Background: a rack power strip has its C13 outlets in pairs, and this part forms one pair. 80,000 a year.

Datum: the sheet's front face, midway between the outlets; x across, y up.

- Two IEC 60320 C13 outlets at y ±12.1, earth side down.
- Steel opening 33.3 mm wide, from y -24.5 to 25.0, in sheet 1.32 mm thick with its coat. Fitted from the front without tools.
- Six sprung contacts, 5.7 x 5.4 mm and 15 mm high, enter from behind. Their 0.6 mm feet sit on three bare rails, 4 x 0.8 mm, at x -7, 0 and 7, which must be kept apart.
- A rear cap's four hooks, 4 mm wide, reach in to x ±15.7 at y -10.9 and 13.3, and bear 13.5 mm behind the face.
- Plugs push and pull with 50 N; cords hang with 12.5 N per pair.
- 230 V; must self-extinguish.

Two deep grooves, six chambers and snap features in one insulating piece call for injection moulding, here in flame-retardant polycarbonate. Walls are mostly 1.2 mm, and the cores are hollowed beside the chambers to avoid thick lumps.

A rim of 34.5 x 51.5 mm takes the push of a plug on the front of the sheet. Against the pull, four tongues 6 mm wide are cut from the groove's side walls. Their barbs reach about 0.75 mm behind the sheet. The locking ledge starts 1.6 mm behind the rim, so coated sheet always fits, at the price of about 0.3 mm of play. Tongues and hook windows face sideways, so the mould has two slides.

The key chamfers cut away the lower corners, so two feet stand there and rest on the opening's lower edge under the weight of the cords. Behind the chambers, barriers 3.4 mm high run on between the rails.

The part in FreeCAD (millimetres):

```python
"""Outlet body."""

import math

import FreeCAD as App
import Part
from FreeCAD import Vector

OUTLET_YS = (-12.1, 12.1)
POLES = {"line": (-7, 2), "earth": (0, -2), "neutral": (7, 2)}
CORE, CORE_H = (23, 15.8, 4.7, 2), 18  # width, height, key chamfer, corner radius
GROOVE = (30.4, 22.4, 6.4, 3.5)
WALL, FLOOR, DRAFT, ROOT_R = 1.2, 1.6, 0.6, 0.4
SHELL = (GROOVE[0] + 2 * WALL, GROOVE[1] + 2 * WALL, 7.1, GROOVE[3] + WALL)
RIM, RIM_H = (34.5, 51.5), 2
FOOT = (WALL, 8, 3)
BACK = RIM_H - CORE_H - FLOOR
BLADE_SLOT, CHAMBER = (2.4, 4.8), (5.8, 6.4)
SNAP_YS = [y + 1.2 for y in OUTLET_YS]  # tongues and cap latches
TONGUE_W, TONGUE_TIP, TONGUE_ROOT, SLIT, BARB = 6, -1.1, -10.2, 1.2, 1
BARB_STEP = (0.4, 0.5)  # out, back: it takes the coated sheet and centres the body, with the tongue clear of the plug's shroud
BARB_RAMP = 0.2  # beyond the step, flat enough to lock on the sheet when a plug is pulled
LATCH_W = 4
LATCH_Z = -13.6
LATCH_H = 2.2
RIB_L = 45
BARRIER_H = 3.4
PLAY = 0.4


def keyed(width, height, key, radius):
    """IEC 60320 outline: two round corners, and two chamfers on the earth side."""
    x, y = width / 2, height / 2
    return [
        (-x, y, radius), (-x, key - y, radius / 2), (key - x, -y, radius / 2),
        (x - key, -y, radius / 2), (x, key - y, radius / 2), (x, y, radius),
    ]


def rounded(width, height, radius):
    """Rectangle with round corners, centred on the origin."""
    x, y = width / 2, height / 2
    return [(-x, y, radius), (-x, -y, radius), (x, -y, radius), (x, y, radius)]


def outline(corners, inset, z):
    """Closed wire through corners (x, y, radius), moved inwards by the inset."""
    points = [Vector(x, y, z) for x, y, _ in corners]
    bends = []
    for i, (_, _, radius) in enumerate(corners):
        back = (points[i - 1] - points[i]).normalize()
        ahead = (points[(i + 1) % len(points)] - points[i]).normalize()
        sine = back.cross(ahead).Length
        corner = points[i] + (back + ahead) * (inset / sine)
        r = max(radius - inset, 0)
        reach = r * (1 + back.dot(ahead)) / sine
        centre = corner + (back + ahead) * (r / sine)
        middle = centre - (back + ahead).normalize() * r
        bends.append((corner + back * reach, middle, corner + ahead * reach, r))

    edges = []
    for i, (start, middle, end, r) in enumerate(bends):
        edges.append(Part.LineSegment(bends[i - 1][2], start).toShape())
        if r > 0:
            edges.append(Part.Arc(start, middle, end).toShape())
    return Part.Wire(edges)


def drafted(corners, origin, height, taper=DRAFT):
    """Prism along z that narrows away from its section."""
    inset = abs(height) * math.tan(math.radians(taper))
    prism = Part.makeLoft([outline(corners, 0, 0), outline(corners, inset, height)], True, True)
    return prism.translated(Vector(*origin))


def outlet_groove(y):
    """The room for the shroud of one plug."""
    groove = drafted(keyed(*GROOVE), (0, y, RIM_H), -CORE_H)
    groove = groove.cut(drafted(keyed(*CORE), (0, y, RIM_H - CORE_H), CORE_H))
    bottom = min(groove.Faces, key=lambda face: face.CenterOfMass.z)
    return groove.makeFillet(ROOT_R, bottom.Edges)


side = SHELL[0] / 2
blades = [(x, y + dy) for y in OUTLET_YS for x, dy in POLES.values()]

body = drafted(rounded(*RIM, 0.8), (0, 0, 0), RIM_H, taper=1)
for y in OUTLET_YS:
    body = body.fuse(drafted(keyed(*SHELL), (0, y, 0), BACK))
for way in (1, -1):
    x = way * (side - WALL / 2 - 0.2)
    body = body.fuse(Part.makeBox(*FOOT, Vector(x - WALL / 2, OUTLET_YS[0] - SHELL[1] / 2, -FOOT[2])))
for y in OUTLET_YS:
    body = body.cut(outlet_groove(y))

# contact chambers, and coring beside them
hollows = [drafted(rounded(*CHAMBER, ROOT_R), (x, y, BACK), CORE_H) for x, y in blades]
for y in OUTLET_YS:
    hollows.append(drafted(rounded(CHAMBER[0], 3.8, 2 * ROOT_R), (0, y + 4.3, BACK), CORE_H))
    for x in (-6.1, 6.1):
        hollows.append(drafted(rounded(3.6, 3.2, 2 * ROOT_R), (x, y - 4, BACK), CORE_H))
body = body.cut(hollows)

# the walls between the chambers go on as barriers between the rails
for x in (-POLES["neutral"][0] / 2, POLES["neutral"][0] / 2):
    body = body.fuse(drafted(rounded(WALL, RIB_L, 0), (x, 0, BACK), -BARRIER_H))

blade_slot = rounded(BLADE_SLOT[0] + 0.3, BLADE_SLOT[1] + 0.3, 0)
body = body.cut([drafted(blade_slot, (x, y, RIM_H), -FLOOR, taper=5) for x, y in blades])

# snap tongues, and windows for the cap's latches
for x in (side - 1.8, -side - 0.2):
    for y in SNAP_YS:
        width = TONGUE_W + 2 * SLIT
        slits = Part.makeBox(2, width, -TONGUE_ROOT, Vector(x, y - width / 2, TONGUE_ROOT))
        tongue = Part.makeBox(2, TONGUE_W, TONGUE_TIP - TONGUE_ROOT, Vector(x, y - TONGUE_W / 2, TONGUE_ROOT))
        slits = slits.cut(tongue)
        roots = [e for e in slits.Edges if e.BoundBox.XLength > 1 and e.BoundBox.ZMax < TONGUE_ROOT + 0.1]
        slits = slits.makeFillet(ROOT_R, roots)
        window = Part.makeBox(2, LATCH_W + PLAY, LATCH_H, Vector(x, y - (LATCH_W + PLAY) / 2, LATCH_Z))
        body = body.cut([slits, window])

ledge = TONGUE_TIP - BARB_STEP[1]
crest = ledge - BARB_RAMP
profile = [
    (side - 0.5, TONGUE_TIP), (side - 0.5, crest - 5), (side + BARB, crest - 0.6), (side + BARB, crest),
    (side + BARB_STEP[0], ledge), (side + BARB_STEP[0] / 2, TONGUE_TIP),
]
for y in SNAP_YS:
    points = [Vector(x, y - TONGUE_W / 2, z) for x, z in profile]
    barb = Part.Face(Part.makePolygon(points + points[:1])).extrude(Vector(0, TONGUE_W, 0))
    body = body.fuse([barb, barb.mirror(Vector(0, 0, 0), Vector(1, 0, 0))])

result = body.removeSplitter()
Part.show(result)
```
